- Job: the rear half of a serving robot's upright body, open at both sides for trays. 150 a year.
- Datum: the robot's axis and the floor; y rearward.
- At y 0 it meets a front cover of the same outline.
- Tray bay, sealed with foam: its wall's back is at y 197, with its crown at z 1,076 and a 185 corner radius. Below z 617 it curves inward on a radius of 230. The bay's floor has its underside at z 437. Its shelves reach 196 to each side.
- Neck tube: 114.3 across, through the top.
- Waist: 325.6 across, entering from below.
- On the middle of the back: a stop button for a 22 mm hole at z 905, a push button for 16 mm at z 800, and a screen lead at z 990.
- Held by four M4 screws, which come through the bay's wall into two ribs bonded inside the cover at z 627 and 843. At the seam, four pins on the front cover enter blocks bonded inside this one.
- Room: within 290 of the axis.
- Bumped by chairs, wiped wet.

A cover about 747 high and 403 wide, at 150 a year, suits vacuum forming in ABS, as the tools are cheap. The front cover has the same outline, so one tool can form both blanks.

Forming decides the shape. The body is a smooth oval ring without sharp corners, and its walls lean 1.5° so that it leaves the tool. The sheet gives 3 mm on average but thins where it stretches most; chairs will test those places.

The openings are routed afterwards. The side opening runs 1.5 outside the bay's wall and below its floor, which leaves room for the squeezed foam. The neck's hole is 117.3, or 1.5 clear all round, and the waist's is 330. The seam edge stops 0.5 short of y 0, so that two trimmed edges never fight.

Three holes are drilled square to the skin: 22.5 and 16.5 for the buttons, and 20 for the lead. None is needed for fixing, as the bonded ribs take the screws.

The part in CadQuery (millimetres):

```python
"""Rear shell. Formed on the front shell's tool, and turned round in the robot."""

import math
import cadquery as cq


def sin(angle):
    return math.sin(math.radians(angle))


def cos(angle):
    return math.cos(math.radians(angle))


def tan(angle):
    return math.tan(math.radians(angle))


THICK_PLATE = 9.53
PLATE = 4.76
WALL = 3
PLATE_TOP = 40
LOW_POST, GAP_POST, SKIRT_POST = 102, 53, 191
DECK_Z = PLATE_TOP + LOW_POST
DECK_TOP = DECK_Z + PLATE
UPPER_Z = DECK_TOP + GAP_POST
UPPER_TOP = UPPER_Z + PLATE
WAIST_Z = UPPER_TOP + SKIRT_POST
WAIST_TOP = WAIST_Z + THICK_PLATE
RING_HALF_W, RING_HALF_D, RING_BOTTOM, RING_MID, RING_TOP = 202, 239, 371, 720, 1118
RING_DRAFT = 1.5
SEAM_GAP = 1  # the body is formed in two halves, which come off singly and leave a joint at crown and sill
RING_FULL_ACROSS, RING_FULL_DEEP, RING_FULL_TOP, RING_FULL_BOTTOM = 8.5, 2.3, 4.4, 3.75  # 2 is an ellipse, more is squarer
RING_TUCK_DEEP, RING_TUCK_TOP, RING_TUCK_BOTTOM = 0.48, 0.3, 0.08  # how far the oval draws in toward the sides
RING_STATIONS = (0.3, 0.8, 2, 4, 7.5, 12, 18, 26, 37, 51, 69, 92, 122, 160)  # sections, from the side inward
ARCH_Y, ARCH_TOP, ARCH_TOP_R, ARCH_KNEE_Z, ARCH_KNEE_R, ARCH_KNEE = 197, 1076, 185, 617, 230, 50
LINER_PLAY = 1.5
FLOOR_STANDOFF = 32
FLOOR_Z = WAIST_TOP + FLOOR_STANDOFF
WAIST_OPENING_R, NECK_R, NECK_PLAY = 165, 57.15, 1.5
SHELL_CABLE_HOLE, POD_CABLE_Z = 20, 990
STOP_Z, STOP_HOLE = 905, 22.5  # stop button under the screen
RELEASE_Z, RELEASE_HOLE = 800, 16.5  # brake release, where a hand pushes the robot


def bore(plane, diameter, depth, above=0):
    """Cutter for a hole that goes down into the part from a plane."""
    return cq.Workplane(plane).workplane(offset=above).circle(diameter / 2).extrude(-(depth + above))


def ring_oval(x, upper):
    """Half depth, height from the middle, and fullness of the body's oval section at x."""
    left = max(1 - abs(x / RING_HALF_W) ** RING_FULL_ACROSS, 1e-9)
    depth = RING_HALF_D * left ** RING_TUCK_DEEP
    if upper:
        return depth, (RING_TOP - RING_MID) * left ** RING_TUCK_TOP, RING_FULL_TOP
    return depth, (RING_MID - RING_BOTTOM) * left ** RING_TUCK_BOTTOM, RING_FULL_BOTTOM


def ring_point(x, turn):
    depth, height, full = ring_oval(x, turn > 0)
    y = depth * abs(cos(turn)) ** (2 / RING_FULL_DEEP)
    lean = y * tan(RING_DRAFT)
    rise = (height - lean) * abs(sin(turn)) ** (2 / full)
    return cq.Vector(x * (1 - lean / RING_HALF_W), -y, RING_MID + math.copysign(rise, turn))


def ring_level(x, y, z):
    """Below 1 inside the body's skin, above 1 outside."""
    lean = abs(y) * tan(RING_DRAFT)
    depth, height, full = ring_oval(x / (1 - lean / RING_HALF_W), z > RING_MID)
    return abs(y / depth) ** RING_FULL_DEEP + abs((z - RING_MID) / (height - lean)) ** full


def ring_normal(point):
    x, y, z = point.toTuple()
    d = 0.01
    return cq.Vector(
        ring_level(x + d, y, z) - ring_level(x - d, y, z),
        ring_level(x, y + d, z) - ring_level(x, y - d, z),
        ring_level(x, y, z + d) - ring_level(x, y, z - d),
    ).normalized()


def ring_skin(z):
    """Where a line forward from the body's axis meets its skin."""
    near, far = 0, 400
    for _ in range(30):
        middle = (near + far) / 2
        if ring_level(0, -middle, z) < 1:
            near = middle
        else:
            far = middle
    return cq.Vector(0, -near, z)


def ring_row(x):
    """37 points evenly spaced along the body's section at x."""
    fine = [ring_point(x, k / 10) for k in range(-900, 901)]
    run = [0]
    for a, b in zip(fine, fine[1:]):
        run.append(run[-1] + (b - a).Length)
    row, i = [], 0
    for k in range(37):
        s = run[-1] * k / 36
        while i < len(run) - 2 and run[i + 1] <= s:
            i += 1
        row.append(fine[i] + (fine[i + 1] - fine[i]) * ((s - run[i]) / (run[i + 1] - run[i])))
    return row


def ring_half(wall=0.0):
    """The front half of the body as one smooth solid, drawn in by wall."""
    xs = [s - RING_HALF_W for s in RING_STATIONS]
    xs += [0] + [-x for x in xs[::-1]]
    sections = []
    for x in xs:
        row = ring_row(x)
        if x in (xs[0], xs[-1]):
            row = [p - cq.Vector(math.copysign(1, x), 0, 0) * wall for p in row]
        else:
            row = [p - ring_normal(p) * wall for p in row]
        row[0], row[-1] = (cq.Vector(p.x, 0, p.z) for p in (row[0], row[-1]))
        sections.append(
            cq.Wire.assembleEdges(
                [cq.Edge.makeSpline(row, parameters=list(range(37))), cq.Edge.makeLine(row[-1], row[0])]
            )
        )
    return cq.Workplane(obj=cq.Solid.makeLoft(sections))


def arch_corners(grow, foot):
    """Corners and radii of one side of the tray opening, from its foot to its crown; grow is measured outward from the liner's back."""
    knee = (ARCH_KNEE_R + grow) * tan(ARCH_KNEE / 2)
    y, z = ARCH_Y + grow, ARCH_KNEE_Z - knee
    return [(y - (knee + foot) * sin(ARCH_KNEE), z - (knee + foot) * cos(ARCH_KNEE)), (y, z), (y, ARCH_TOP + grow)], [ARCH_KNEE_R + grow, ARCH_TOP_R + grow]


def side_opening():
    """The side opening: the arch with play round the liner, closed under the tray floor."""
    sill = FLOOR_Z - LINER_PLAY
    foot = (ARCH_KNEE_Z - (ARCH_KNEE_R + LINER_PLAY) * sin(ARCH_KNEE) - sill) / cos(ARCH_KNEE)
    corners, radii = arch_corners(LINER_PLAY, foot)
    reach = RING_HALF_W + 10
    opening = (
        cq.Workplane(cq.Plane(origin=(reach, 0, 0), xDir=(0, -1, 0), normal=(-1, 0, 0)))
        .polyline([(-20, sill), *corners, (-20, corners[-1][1])])
        .close()
        .extrude(2 * reach)
    )
    for (y, z), radius in zip(corners, [6.5, *radii]):
        opening = opening.edges(cq.selectors.NearestToPointSelector((0, -y, z))).fillet(radius)
    return opening


def shell_half():
    return (
        ring_half()
        .cut(ring_half(WALL))
        .cut(cq.Workplane("XY", origin=(0, 0, RING_MID)).box(900, SEAM_GAP, 900))
        .cut(side_opening())
        .cut(bore(cq.Plane.XY((0, 0, FLOOR_Z - 5)), 2 * WAIST_OPENING_R, 80))
        .cut(bore(cq.Plane.XY((0, 0, RING_TOP + 5)), 2 * (NECK_R + NECK_PLAY), 25))
    )


def shell_face(z):
    point = ring_skin(z)
    return cq.Plane(origin=point, xDir=(1, 0, 0), normal=ring_normal(point))


result = (
    shell_half()
    .cut(bore(shell_face(POD_CABLE_Z), SHELL_CABLE_HOLE, 6, 2))  # screen lead
    .cut(bore(shell_face(STOP_Z), STOP_HOLE, 6, 2))
    .cut(bore(shell_face(RELEASE_Z), RELEASE_HOLE, 6, 2))
)
```
